Design the lid of a pressure tank for silicone packs. Two hands must open it without tools, and it must vent before it lets go. Working pressure is 6 bar; a safety valve opens at 7.

Datum: the barrel's axis and top end, mm. The barrel has a plain nose, 145 across and 7.5 long, then an M150 × 4 thread down to 26. The seal is an O-ring, 145 × 2.65.

The lid carries:
- on the axis, an air cylinder with an M24 × 2 nose, 14 long, and an O-ring 25 × 2;
- three R1/4 fittings at (45, 7), (3, -48) and (3, 48);
- a hand grip on an M6 stud at (-82, -3);
- an air block against a flat at x = 93, on two M6 at y = -12 and 18, level with the barrel's end;
- below, a ring on three M3 at radius 63.

One per machine, 300 a year.

At 6 bar the air lifts the lid with 0.6 × 16,500 mm² = 9.9 kN. Twelve millimetres of M150 × 4 thread, three turns, carry that at about 3.5 MPa of shear.

The O-ring seals sideways on the barrel's nose, in a groove 149.6 mm across that squeezes it 13 %. Turning the lid therefore doesn't have to compress it, and it slips off the nose within the first turn, while the thread still holds.

The top is 10 mm thick. As a plain disc it would see 1.24 × 0.6 × (72.7 / 10)² = 39 MPa. The middle hole about doubles that, and the O-ring groove round it leaves 8.45 mm: 39 × 2 × (10 / 8.45)² = 110 MPa, still well under the 275 MPa of 6061-T6. The same 10 mm gives the G1/4 ports their thread.

The rim is 192 mm across, so grip and air block stand almost opposite and serve as two handles. The lid is turned in two chuckings, drilled, milled flat for the block, and polished.

CAD program (CadQuery, mm):

```python
"""Tank lid. The greased O-ring seals sideways, squeezed 13 %, so two hands on grip and air block turn the lid; it lets the air out while three turns of thread still hold.
z = 0 is the lid's mouth; the barrel's top end, the brief's datum, lies at z = 25."""

import cadquery as cq

PITCH = {3: 0.5, 4: 0.7, 5: 0.8, 6: 1, 8: 1.25, 10: 1.5}
G_QUARTER = (13.16, 1.337)
LID_D, LID_RIM, LID_TOP, LID_FLAT = 192, 28, 450, 93
LID_HUB, LID_RECESS = (166, 7), 25
LID_H = LID_RIM + LID_HUB[1]
LID_THREAD, LID_THREAD_L, THREAD_RELIEF, BARREL_NOSE = (150, 4), 12, 6, (145, 7.5)
LID_GLAND, NOSE_GLAND = (149.6, 3.5, 20), (29.2, 1.55)  # diameter, width, and height above the mouth; diameter and depth
NOSE_THREAD = (24, 2)
REGULATOR_AT, RELIEF_AT, VENT_COCK_AT, GRIP_AT = (45, 7), (3, -48), (3, 48), (-82, -3)
RETAINER_SCREWS = (63, 0, 360, 3)  # radius, start angle, angle and count
BLOCK_Y = 3
BLOCK_Z = 388
BLOCK_SCREWS = [(-15, 52), (15, 52)]


def tapped(spots, m, depth):
    """Blind threads at their major diameter, with two and a half pitches of core hole under them."""
    pitch = PITCH[m]
    return spots.cboreHole(round(m - pitch, 1), m, depth, depth + 2.5 * pitch)


LID_RELIEF_D, LID_LAND_D = LID_THREAD[0] + 1, BARREL_NOSE[0] + 0.3

hub, under = LID_HUB[0] / 2, LID_HUB[1]
r, thread, relief, land, gland = LID_D / 2, LID_THREAD[0] / 2, LID_RELIEF_D / 2, LID_LAND_D / 2, LID_GLAND[0] / 2
nose, nose_gland, nose_seat = NOSE_THREAD[0] / 2, NOSE_GLAND[0] / 2, LID_H - NOSE_GLAND[1]

top = cq.Workplane("XY", origin=(0, 0, LID_H))
recess = cq.Workplane(cq.Plane(origin=(0, 0, LID_RECESS), xDir=(1, 0, 0), normal=(0, 0, -1)))
flat = cq.Workplane("YZ", origin=(LID_FLAT, BLOCK_Y, BLOCK_Z - LID_TOP + LID_H))

lid = (
    cq.Workplane("XZ")
    .polyline([
        (nose, LID_RECESS), (land, LID_RECESS), (land, sum(LID_GLAND[1:])), (gland, sum(LID_GLAND[1:])), (gland, LID_GLAND[2]), (land, LID_GLAND[2]),
        (land, LID_THREAD_L + THREAD_RELIEF), (relief, LID_THREAD_L + THREAD_RELIEF), (relief, LID_THREAD_L), (thread, LID_THREAD_L), (thread, 0.5),
        (thread + 0.5, 0), (hub - 1, 0), (hub, 1), (hub, under), (r - 1, under), (r, under + 1), (r, LID_H - 1), (r - 1, LID_H),
        (nose_gland, LID_H), (nose_gland, nose_seat), (nose, nose_seat),
    ])
    .close()
    .revolve(360, (0, 0, 0), (0, 1, 0))
)
lid = lid.cut(
    cq.Workplane("XY")
    .box(r - LID_FLAT, 2 * r, LID_H, centered=(False, True, False))
    .translate((LID_FLAT, 0, 0))
)
lid = lid.copyWorkplane(top).pushPoints([REGULATOR_AT, RELIEF_AT, VENT_COCK_AT]).hole(G_QUARTER[0], LID_H - LID_RECESS)  # G1/4
lid = tapped(lid.copyWorkplane(top).pushPoints([GRIP_AT]), 6, 8)
lid = tapped(lid.copyWorkplane(recess).polarArray(*RETAINER_SCREWS), 3, 6)
lid = tapped(lid.copyWorkplane(flat).pushPoints(BLOCK_SCREWS), 6, 12.5)

result = lid
```
